800 small road wheels a year, for the rockers of a tracked chassis. They run in pairs on the inside of a steel track, one each side of its guide horns.

Measured along the axle from the track's middle:
- Horns reach out to 35 mm, the rocker's plate to 34.5 mm, the track to 74 mm.
- The track's running face lies 57.5 mm below the axle.
- The axle is fixed, 17 mm in diameter. A boss nose, 24 mm across, meets the first bearing at 41 mm; an M16 nut clamps the second at 77 mm.
- Two sealed bearings, 17 x 40 x 12 mm, 4.75 kN static each, with a 12 mm spacer between their inner rings. The spacer's collar is 32 mm across.

Each wheel takes up to 1.1 kN down on bumps and, when the horns push on it in a turn, up to 1.6 kN sideways at the tread. Mud, grit and hosing are normal.

The tread must take grit and knocks from steel links, so I choose ductile iron. At 800 a year a sand casting with a cored bore suits it; only the tread, end faces and bore are turned. The bore is turned right through, shoulder included: the spacer's collar has only 0.5 mm a side there, too little for a hole left as cored.

The wheel is 115 mm across. Its rim runs from 36 to 73 mm, 1 mm clear of the horns and just inside the track's edge. Rim and web are 5 mm thick, with six ribs on the outer side to stiffen the web against side load. Draft is 2 degrees, and the web's corners have 3 mm radii.

The hub is 52 mm across. A 12 mm shoulder with a 33 mm bore separates two 39.98 mm seats, so a bearing presses in from each side and the spacer's collar passes. The bearings' centres are 24 mm apart. The side load adds 1.6 x 57.5 / 24 = 3.8 kN to half the weight, 0.55 kN: 4.4 kN on the harder one, of its 4.75.

CAD program (CadQuery, mm):

```python
"""Bogie wheel."""

import math
import cadquery as cq

bogie_wheel_d = 115
rim_from = 36
rim_to = 73
rim_t = 5
web_at, web_t = 46, 5
hub_d = 52
bogie_hub_to = 78
rib_t = 5
ribs = 6
cast_draft, cast_fillet, rib_fillet = 2, 3, 2
bearing_width = 12
seat_d = 39.98
lip_d = 33
spacer = 12
wheel_seat = 41
lead_in = 0.5
bogie_stack = wheel_seat + 2 * bearing_width + spacer
slope = math.tan(math.radians(cast_draft))


def seat_profile(start, stack, hub_from, hub_to):
    """The bore of a hub: a bearing is pressed in from each side, against the shoulder in the middle."""
    r, a, b = seat_d / 2, start + bearing_width, stack - bearing_width
    return [(0, hub_from), (r + lead_in, hub_from), (r, hub_from + lead_in), (r, a), (lip_d / 2, a), (lip_d / 2, b), (r, b), (r, hub_to - lead_in), (r + lead_in, hub_to), (0, hub_to)]


def wheel_casting(d, hub, hub_from, hub_to, rim_end, rib_count, rib_at_hub, rib_at_rim):
    """Rim, web, hub and ribs, drafted from the web."""
    r, a, b = d / 2, web_at, web_at + web_t
    z0, z1, h0, h1 = rim_from, rim_end, hub_from, hub_to
    inside = lambda z: d / 2 - rim_t - (rim_end - z if z > a else z - rim_from) * slope
    outside = lambda z: hub / 2 + (hub_to - z if z > a else z - hub_from) * slope
    tread = [(r - 1, z0), (r, z0 + 1), (r, z1 - 1), (r - 1, z1)]
    part = (
        cq.Workplane("XZ")
        .polyline([(0, h0), (outside(h0), h0), (outside(a), a), (inside(a), a), (inside(z0), z0), *tread, (inside(z1), z1), (inside(b), b), (outside(b), b), (outside(h1), h1), (0, h1)])
        .close()
        .revolve(360, (0, 0), (0, 1))
        .edges("%CIRCLE")
        .filter(lambda e: a - 0.1 < e.Center().z < b + 0.1)
        .fillet(cast_fillet)
    )

    foot = rib_t / 2 + (rib_at_hub - b + 1) * slope
    rib_section = (
        cq.Workplane("YZ")
        .polyline([(-foot, b - 1), (foot, b - 1), (rib_t / 2, rib_at_hub), (-rib_t / 2, rib_at_hub)])
        .close()
        .extrude(d)
    )
    rib = (
        cq.Workplane("XZ")
        .polyline([(hub / 2 - 4, b - 1), (d / 2 - rim_t + 1, b - 1), (d / 2 - rim_t + 1, rib_at_rim), (hub / 2 - 4, rib_at_hub)])
        .close()
        .extrude(rib_t, both=True)
        .intersect(rib_section)
    )
    for i in range(rib_count):
        part = part.union(rib.rotate((0, 0, 0), (0, 0, 1), 90 + i * 360 / rib_count))

    flanks = part.faces("%PLANE").filter(lambda f: 0.01 < abs(f.normalAt().z) < 0.1)
    return (
        flanks.edges()
        .filter(lambda e: e.geomType() != "LINE" or e.Center().z < b + 1)
        .fillet(rib_fillet)
    )


BOGIE_WHEEL = (bogie_wheel_d, hub_d, rim_from, bogie_hub_to, rim_to, ribs, 73, 69)

bore = (
    cq.Workplane("XZ")
    .polyline(seat_profile(wheel_seat, bogie_stack, *BOGIE_WHEEL[2:4]))
    .close()
    .revolve(360, (0, 0), (0, 1))
)

result = wheel_casting(*BOGIE_WHEEL).cut(bore)
```
